Guides a cuvette drawer and carries the springs and switches that act on it. Datum: drawer's underside, below the cuvette at home; y inward, z up, in mm.

- Drawer: 22.4 wide, inner end at y 10.5, slides out toward -y. Side rails are 9 high and 1.5 wide, with grooves above to z 12.6, which run inward from y -113. It must stop at home and not tip when pulled out.
- Hangs from lid bosses at x ±21.5, y -78, -36 and 2, z 50.
- Lid's inner face slopes 45° inward and up through y -123.8, z 15. Its slot for the drawer is 23.4 wide, with a sill at z -0.5 that ends at y -121.
- Contact leaves (2,500 V between them): seats x ±11, screws y 22.5 and 31.5, z 14; they press at y 0.
- Detent leaves: seats x ±18, screws y -66 and -57, z 4.6; they press at y -100.
- Two microswitches: seats x -2.2, y 19.6 and x 4.6, y 23.4; holes z 43.3 and 52.8. Levers reach forward.
- Leaf screws 2.9, switch screws 2.2.
- Spills drain from below the cuvette.
- 1,000 a year.

Everything that must line up with the cuvette sits on this one moulding, so its position doesn't depend on the case. Polycarbonate V0 insulates between the contacts and is stiff enough to hold the springs.

- The channel is 22.9 mm wide at its floor, 0.25 mm clear each side, with 2.5 mm walls. It is open above, so the core draws straight out. Its closed end is the drawer's stop.
- Lugs 26 mm long reach over the rails, 0.3 mm clear of them. A ramp under each leads the rail in, and the mouth flares at 15 degrees. The lugs start at y -112, 1 mm clear of the ends of the drawer's grooves at y -113 when it is home, so that the end wall alone stops it. Lugs from y -113 would meet those ends with no gap, and moulding spread would decide which stops the drawer.
- One slide from each side forms the windows, the bosses and the undersides of the lugs.
- A spine behind the end wall, 3.2 mm thick at its top, stands between the contacts and carries their bosses and those of the switches.
- Pilots are 2.5 mm for the 2.9 screws and 1.9 mm for the 2.2, wide enough not to crack polycarbonate.
- A 6 mm hole passes spills.
- Three pairs of ears meet the lid's bosses.

The model, in CadQuery:

```python
"""Chamber."""

import math
import cadquery as cq

DEPTH = 246
WALL = 3
NOSE = 12.5
NOSE_TOP = 90
SCOOP = 45
BOSS = 6.4
FAR = 200  # a cut runs out so far
HOLDER_AT = (117, -7.5, 75)  # so deep that an 80 mm test finger ends short of the contacts
HOLDER_W = 22.4
FINE_DRAFT = 0.6
TAIL = 10.5
BAND_TOP = 36
CUVETTE = 12.5
WINDOW_AHEAD = 8.2  # the contacts' tips clear it, even with no cuvette between them
RAIL_Z = 9
EASE = 15
PLAY, CHAMBER_WALL, CHAMBER_FRONT, CHAMBER_H, LEAD_IN, SPINE_END, SPINE_TOP = 0.25, 2.5, -120, 50, 3.5, 37, 57
LUG_X, LUG_FROM, LUG_TO, LUG_RAMP, LUG_H, LUG_PLAY = 10.1, -112, -86, 6, 2.7, 0.3  # 1 mm clear of the grooves' ends, so that only the end wall stops the drawer
EAR_X, EAR_YS, EAR_W = 21.5, (-78, -36, 2), 8
LEAF_PILOT, SWITCH_PILOT = 2.5, 1.9  # wide, so that polycarbonate doesn't crack
LEAF_Z = 14
LEAF_PITCH = 9
CONTACT_X = 11
CONTACT_Y = 22.5
DETENT_X = 18
DETENT_Y = -66
DETENT_Z = 4.6
SWITCH_PITCH = 9.5
SWITCH_Z = 48
SWITCH_SEATS = (-2.2, 4.6)
SWITCH_HOME = 13.3
ROLLER_DROP = 6
DRAIN = 4
tan = lambda degrees: math.tan(math.radians(degrees))
EARS = [(side * EAR_X, y) for y in EAR_YS for side in (-1, 1)]


def drafted(corners, reach, draft=FINE_DRAFT):
    """A prism from a polygon along the vector reach, narrowing by the draft."""
    reach = cq.Vector(*reach)
    start = cq.Wire.makePolygon([cq.Vector(*c) for c in corners], close=True)
    end = start.offset2D(-reach.Length * tan(draft), "intersection")[0].moved(cq.Location(reach))
    return cq.Solid.makeLoft([start, end])


def side_pocket(side, x, *corners):
    """What a slide takes away, from x outward; its corners are given in y and z."""
    return drafted([(side * x, y, z) for y, z in corners], (side * 2 * HOLDER_W, 0, 0), -FINE_DRAFT)


box_corners = lambda y0, y1, z0, z1: ((y0, z0), (y1, z0), (y1, z1), (y0, z1))
CHAMBER_FLOOR = -0.1
CHANNEL = HOLDER_W + 2 * PLAY
SWITCH_YS = (CUVETTE / 2 + SWITCH_HOME, TAIL - (SWITCH_Z - ROLLER_DROP) * tan(FINE_DRAFT) + SWITCH_HOME)  # one feels the cuvette, one the drawer
CHAMBER_BOSSES = [  # the middle of the seat, its diameter, its length, the pilot hole and its depth
    *[(side * CONTACT_X, CONTACT_Y + k * LEAF_PITCH, LEAF_Z, BOSS, CONTACT_X, LEAF_PILOT, 9.6) for side in (-1, 1) for k in (0, 1)],
    *[(side * DETENT_X, DETENT_Y + k * LEAF_PITCH, DETENT_Z, BOSS, DETENT_X - 13, LEAF_PILOT, DETENT_X - 11) for side in (-1, 1) for k in (0, 1)],
    *[(x, y, SWITCH_Z + k * SWITCH_PITCH / 2, 4.8, abs(x), SWITCH_PILOT, abs(x)) for x in SWITCH_SEATS for y in SWITCH_YS for k in (-1, 1)]]


def chamber_room(grow=0, rear=TAIL, floor=CHAMBER_FLOOR, top=CHAMBER_H):
    """The channel, open above and toward -y."""
    lean = (top - CHAMBER_FLOOR) * tan(FINE_DRAFT) + grow
    x, y = CHANNEL / 2 + lean, rear + lean
    return drafted([(-x, y - FAR, top), (x, y - FAR, top), (x, y, top), (-x, y, top)], (0, 0, floor - grow - top))


lever_gap = lambda: chamber_room(rear=TAIL + 4, floor=BAND_TOP + 1, top=SPINE_TOP)
CHAMBER_SLOPE = cq.Plane((0, -DEPTH / 2 - NOSE - HOLDER_AT[1], NOSE_TOP - HOLDER_AT[2]), (1, 0, 0), (0, -tan(SCOOP), 1))
CHAMBER_MOUTH = cq.Plane((0, CHAMBER_FRONT, 0), (1, 0, 0), (0, -1, -tan(5)))


def chamber_windows(side):
    """One for the contact; one for the detent, which also forms the lug's underside and its ramp."""
    under = RAIL_Z + LUG_PLAY
    return [side_pocket(side, 3, *box_corners(-WINDOW_AHEAD, TAIL + 5, LEAF_Z - 6, LEAF_Z + 6)),
            side_pocket(side, LUG_X - 0.5, (LUG_FROM, CHAMBER_FLOOR), (LUG_TO, CHAMBER_FLOOR), (LUG_TO, under), (LUG_FROM + LUG_RAMP, under),
                        (LUG_FROM, under + LUG_RAMP * tan(EASE)))]


def make_chamber():
    # the spine parts the two contacts
    spine = drafted([(x, y, SPINE_TOP) for x, y in box_corners(-1.6, 1.6, TAIL + 1, SPINE_END + 1)], (0, 0, -SPINE_TOP))
    ears = (
        cq.Workplane("XY", origin=(0, 0, CHAMBER_H - CHAMBER_WALL))
        .pushPoints([(0, y) for y in EAR_YS])
        .rect(2 * EAR_X + EAR_W, EAR_W)
        .extrude(CHAMBER_WALL)
        .edges("|Z")
        .fillet(3)
        .pushPoints(EARS)
        .circle(1.7)
        .extrude(CHAMBER_WALL, combine="cut")
    )
    lugs = (
        cq.Workplane("XY", origin=(0, LUG_FROM, RAIL_Z + LUG_PLAY))
        .rarray(2 * LUG_X + CHAMBER_WALL, 1, 2, 1)
        .box(CHAMBER_WALL, LUG_TO - LUG_FROM, LUG_H, centered=(True, False, False))
    )
    chamber = (
        cq.Workplane(obj=chamber_room(CHAMBER_WALL))
        .union(spine)
        .union(ears)
        .cut(chamber_room())
        .cut(lever_gap())
        .union(lugs)
    )
    for window in [*chamber_windows(-1), *chamber_windows(1)]:
        chamber = chamber.cut(window)

    # the mouth flares beyond the slot's sill and sides
    y, low, high = CHAMBER_FRONT + LEAD_IN, CHANNEL / 2, CHANNEL / 2 + CHAMBER_H * tan(FINE_DRAFT)
    top = CHAMBER_FLOOR + CHAMBER_H
    flare = drafted([(-low, y, CHAMBER_FLOOR), (low, y, CHAMBER_FLOOR), (high, y, top), (-high, y, top)], (0, -2 * LEAD_IN, 0), -EASE)
    chamber = (
        chamber.cut(flare)
        .cut(cq.Workplane("XY").circle(DRAIN / 2 + 1).extrude(-2 * CHAMBER_WALL))
        .cut(cq.Workplane(CHAMBER_SLOPE).workplane(offset=-WALL - 1).rect(2 * FAR, 2 * FAR).extrude(FAR))
        .cut(cq.Workplane(CHAMBER_MOUTH).rect(2 * FAR, 2 * FAR).extrude(FAR))
    )

    for x, y, z, d, length, _, _ in CHAMBER_BOSSES:
        inward = cq.Vector(-math.copysign(1, x), 0, 0)
        chamber = chamber.union(cq.Solid.makeCone(d / 2, d / 2 + length * tan(FINE_DRAFT), length, cq.Vector(x, y, z), inward))
    for x, y, z, _, _, pilot, deep in CHAMBER_BOSSES:
        inward = cq.Vector(-math.copysign(1, x), 0, 0)
        chamber = chamber.cut(cq.Solid.makeCylinder(pilot / 2, deep, cq.Vector(x, y, z), inward))
    return chamber


result = make_chamber()
```
